- Closes the top of a cryopump's vacuum vessel and carries everything that enters there. 400 a year.
- Datum: centre of the top face.
- Below: a rolled shell, 200 mm outside, 2 mm wall, not machined.
- Centre: a raw tube, 100 mm outside, 2 mm wall, rises from the plate and carries the cold head. Its lower end sits 10 mm below the datum.
- Roughing port: spigot 24.9 mm, at radius 82, 270°.
- Purge tube: 10 mm, passes through at radius 75, 90°.
- Two stubs, for the sensor's feedthrough and the vessel's relief valve in that order: spigots 16.9 mm, at radius 78, 0° and 188°.
- Four threaded bosses: spigots 9.9 mm, 3.5 long, at radius 83, 45° and every 90° on. They must not open into the vacuum.
- 1 bar from outside, 1e-8 mbar inside. All joints are permanent and leak-tight.

Every neighbour is welded on, so the plate is stainless steel 304, like the tubes. It starts as a laser-cut ring and is turned; the port holes are drilled on the mill.

It is 12 mm thick. As a solid disc it would see 1.24 × 0.1 MPa × 100² / 12² = 9 MPa. The centre hole roughly doubles that, still far below yield.

The upper 8 mm is 200 mm across and rests on the shell's edge, and a 195.2 mm step drops 4 mm into its 196 mm bore. The neck socket is 100.8 mm wide and 10 deep. Both allow 0.8 mm of play for raw tube. A 2 mm ledge with a 96 mm bore remains under the neck and sets its height.

The ports are through holes of 25, 10.1 and 17 mm, 0.1 mm over their spigots. The boss pockets are 10 mm wide and only 4 deep, so 8 mm of metal stays between them and the vacuum.

The model, in FreeCAD:

```python
"""Base plate."""

import FreeCAD as App
import Part
from FreeCAD import Vector
from math import cos, radians, sin

SHELL_D = 200
WALL = 2
SHELL_GAP = 0.8  # play on the diameter, as the rolled shell and the raw neck tube are not machined
BASE_T = 12
BASE_RIM = 8
NECK_D = 100
NECK_SUNK = 10
BOSS_PCD = 166
PORT_R, SENSOR_ANGLE, PURGE_ANGLE, RELIEF_ANGLE, ROUGH_ANGLE = 78, 0, 90, 188, 270
KF_R = 82
PURGE_R = 75
PURGE_D = 10


def polar(r, angle, z=0):
    return Vector(r * cos(radians(angle)), r * sin(radians(angle)), z)


def on_circle(pcd, angles, z=0):
    return [polar(pcd / 2, a, z) for a in angles]


def evenly(n, first=0):
    return [first + 360 * k / n for k in range(n)]


CORNERS = evenly(4, 45)
# points, diameter, depth
BASE_HOLES = [([polar(KF_R, ROUGH_ANGLE)], 25, BASE_T),
              ([polar(PURGE_R, PURGE_ANGLE)], PURGE_D + 0.1, BASE_T),
              (on_circle(2 * PORT_R, (SENSOR_ANGLE, RELIEF_ANGLE)), 17, BASE_T),
              (on_circle(BOSS_PCD, CORNERS), 10, 4)]


def disc(d, z0, z1, at=Vector(0, 0, 0)):
    return Part.makeCylinder(d / 2, z1 - z0, Vector(at.x, at.y, z0))


def rim(piece, d, z):
    return [e for e in piece.Edges if isinstance(e.Curve, Part.Circle)
            and abs(e.Curve.Radius - d / 2) < 0.01 and abs(e.Curve.Center.z - z) < 0.01]


plate = disc(SHELL_D, -BASE_RIM, 0)
plate = plate.makeChamfer(3, rim(plate, SHELL_D, 0))
plate = plate.fuse(disc(SHELL_D - 2 * WALL - SHELL_GAP, -BASE_T, -BASE_RIM)).removeSplitter()
plate = plate.cut(disc(NECK_D - 2 * WALL, -BASE_T, 0))
plate = plate.cut(disc(NECK_D + SHELL_GAP, -NECK_SUNK, 0))
for points, d, depth in BASE_HOLES:
    for at in points:
        plate = plate.cut(disc(d, -depth, 0, at))

result = plate.removeSplitter()
Part.show(result)
```
